On the end of a drone's carbon boom, 16 mm outside and 14 inside, one part must hold the foam tailplane and fin square to the wing. The datum is the boom's end, on its axis, with y aft and z up. The boom has a notch in its top, 3.1 mm wide and 6.5 long. The tailplane's seat is 20 mm wide and runs from about y 26 to 35; it starts 12.8 mm below the axis and rises aft at 3°. The fin is held by a 2.2 mm tapping screw from each side, at y -11, z 12.5, with its seat 9.5 mm from the centre plane. Servo leads leave the boom's end, and one set goes on downward at y 10. The tailplane pushes with up to 6 N, centred on about y 60. Yearly need: 1,500.

The seats lie at three heights and one is sloped, so the mount is a moulding; glass-filled nylon keeps it stiff.

A sleeve takes 36 mm of the boom; its wall is 1.5 mm thick at the boom's end and, with the mould's draft, 1.2 mm at the mouth. A key inside, 3 mm wide, fits the notch and sets the tail square before the glue grips. The end wall stops the boom and has a 12 mm hole for the leads.

From the sleeve's lower edge a tongue 20 mm wide and 2 mm thick steps down and then follows the tailplane's 3°. A 6 mm hole lets the lead through; its plug, 6.2 mm wide, must be fitted afterwards. If the tongue alone carried the tail, that section would see 6 N × 50 mm / 7.9 mm³, about 38 MPa, which this nylon bears.

A boss 19 mm long lies across the top on a short web. It takes both fin screws, in pilot holes 7.5 mm deep from each end.

The model, in CadQuery:

```python
"""Tail mount."""

import math
import cadquery as cq

BOOM_Z, BOOM_D, BOOM_BORE, BOOM_Y = 208, 16, 14, (308, 560)
TAIL_Z, TAIL_PIVOT_Y, TAIL_INCIDENCE = 205, 630, -3  # the tailplane's flat top; its camber is underneath, for it always pushes down
SADDLE_Y = (579, 660)
TONGUE_DEPTH = 7.5
FIN_TAB_Y = 549
FIN_TAB_Z = 220.5
FIN_TAB_X = 9.5
MOUNT_D, MOUNT_Y, MOUNT_KEY_L, TONGUE_HALF, TONGUE_Y = 19.2, (524, 562), 6, 10, 595  # a key sets the tail square to the wing
PILOT_D = 1.8
BOSS_D = 4.4


def across(x):
    """Sketch plane of y and z, facing +x."""
    return cq.Workplane("YZ", origin=(x, 0, 0))


def level(z):
    """Sketch plane of x and y, facing +z."""
    return cq.Workplane("XY", origin=(0, 0, z))


def station(y):
    """Sketch plane of x and z, facing -y."""
    return cq.Workplane("XZ", origin=(0, y, 0))


KEY_W = 3


def mount_bore():
    bore = station(BOOM_Y[1]).moveTo(0, BOOM_Z).circle((BOOM_D + 0.2) / 2).extrude(BOOM_Y[1] - MOUNT_Y[0] + 15, taper=-0.5)
    key = (
        station(BOOM_Y[1])
        .moveTo(0, BOOM_Z + BOOM_BORE / 2 - 0.5)
        .rect(KEY_W, BOOM_D - BOOM_BORE / 2 + 0.5, centered=(True, False))
        .extrude(MOUNT_KEY_L, taper=0.55)
    )
    end_hole = station(BOOM_Y[1] - 1).moveTo(0, BOOM_Z).circle((BOOM_BORE - 2) / 2).extrude(-3)
    return bore.cut(key).union(end_hole)


def under_tailplane(y, depth):
    """The height at y of a plane that lies depth under the tailplane's top."""
    angle = math.radians(TAIL_INCIDENCE)
    return TAIL_Z + (TAIL_PIVOT_Y - y) * math.tan(angle) - depth / math.cos(angle)


TONGUE = [*((y, BOOM_Z - BOOM_BORE / 2) for y in (MOUNT_Y[1] - 6, MOUNT_Y[1])), *((y, under_tailplane(y, TONGUE_DEPTH)) for y in (SADDLE_Y[0] - 2, TONGUE_Y))]


def mount_moulding():
    sleeve = station(MOUNT_Y[0]).moveTo(0, BOOM_Z).circle(MOUNT_D / 2).extrude(MOUNT_Y[0] - MOUNT_Y[1])
    tongue = (
        across(0)
        .polyline([*((y, z - 2) for y, z in TONGUE), *((y, z + 0.05) for y, z in TONGUE[::-1])])
        .close()
        .extrude(TONGUE_HALF, both=True, taper=0.55)
    )
    web = (
        across(0)
        .moveTo(FIN_TAB_Y, BOOM_Z)
        .rect(2, FIN_TAB_Z - BOOM_Z, centered=(True, False))
        .extrude(6, both=True, taper=0.55)
    )
    boss = across(0).moveTo(FIN_TAB_Y, FIN_TAB_Z).circle((BOSS_D + 0.2) / 2).extrude(FIN_TAB_X, both=True, taper=0.55)
    mount = sleeve.union(tongue).union(web).union(boss).cut(mount_bore())
    for x in (-FIN_TAB_X, FIN_TAB_X - 7.5):
        mount = mount.cut(across(x).moveTo(FIN_TAB_Y, FIN_TAB_Z).circle(PILOT_D / 2).extrude(7.5))
    return mount


TONGUE_HOLE_Y, TONGUE_HOLE_D = 570, 6  # for the elevator servo's lead


def make_tail_mount():
    """A sleeve on the boom, with a tongue under the tailplane and a cross boss for the fin's tabs. Origin: the aircraft's; the boom's end, on its axis, is at y 560, z 208."""
    lead_hole = level(TONGUE[1][1] + 1).moveTo(0, TONGUE_HOLE_Y).circle(TONGUE_HOLE_D / 2).extrude(-8)
    return mount_moulding().cut(lead_hole)


result = make_tail_mount()
```
